Four fittings screw into a robot's disinfectant tank: an outlet, a drain and two level switches. Each needs a threaded port in the tank's wall, so 800 ports a year. The wall is HDPE, 4 mm thick and almost flat there, with a 28.2 mm hole. The fittings have G1/2 male threads 16 mm long, and a hexagon of 24 mm across flats whose seal needs a flat face outside the tank, at right angles to the thread. That face is to stand 4 mm out from the wall. Inside there is free room for 25 mm. The liquid stands at most 0.4 m above the port and may contain dilute hydrogen peroxide. Technicians take the fittings out for cleaning, so the port must bear a spanner's torque without turning or leaking.

A 4 mm wall holds little more than two turns of a G1/2 thread, so the port needs a body of its own. I turn it from HDPE bar, the tank's own plastic, because it can then be spin-welded into the wall. A metal insert would need a gasket, and could turn in its hole.

Pressure hardly matters: 4 kPa on a 28 mm disc is about 2.5 N. The spanner's torque decides, and the weld takes it at the flange, 33 mm across, which laps the hole's edge by 2.4 mm all round. The flange is 4 mm thick, which puts its outer face where the fitting's seal wants it, and that face covers the hexagon's corners at 27.7 mm.

The 28 mm body reaches 14 mm inward from the wall's outer face. With the flange that makes 18 mm of thread for the fitting's 16. The wall round the thread is 3.5 mm. The thread runs right through, so it is tapped in one pass and traps no liquid behind a blind end.

The part in CadQuery (millimetres):

```python
"""Tank boss."""

import cadquery as cq

G12 = 20.955
BOSS_D = 28
BOSS_FLANGE = 33
BOSS_OUT = 4
BOSS_IN = 14


def turned(*points):
    """A solid of revolution about z from its half section (r, z)."""
    return cq.Workplane("XZ").polyline(points).close().revolve(360, (0, 0), (0, 1))


def make_tank_boss():
    """Spin-welded into the tank's wall, and tapped G1/2."""
    bore, r, flange = G12 / 2, BOSS_D / 2, BOSS_FLANGE / 2
    return turned(
        (bore, -BOSS_IN),
        (r - 0.5, -BOSS_IN),
        (r, 0.5 - BOSS_IN),
        (r, 0),
        (flange, 0),
        (flange, BOSS_OUT),
        (bore, BOSS_OUT),
    )


result = make_tank_boss()
```
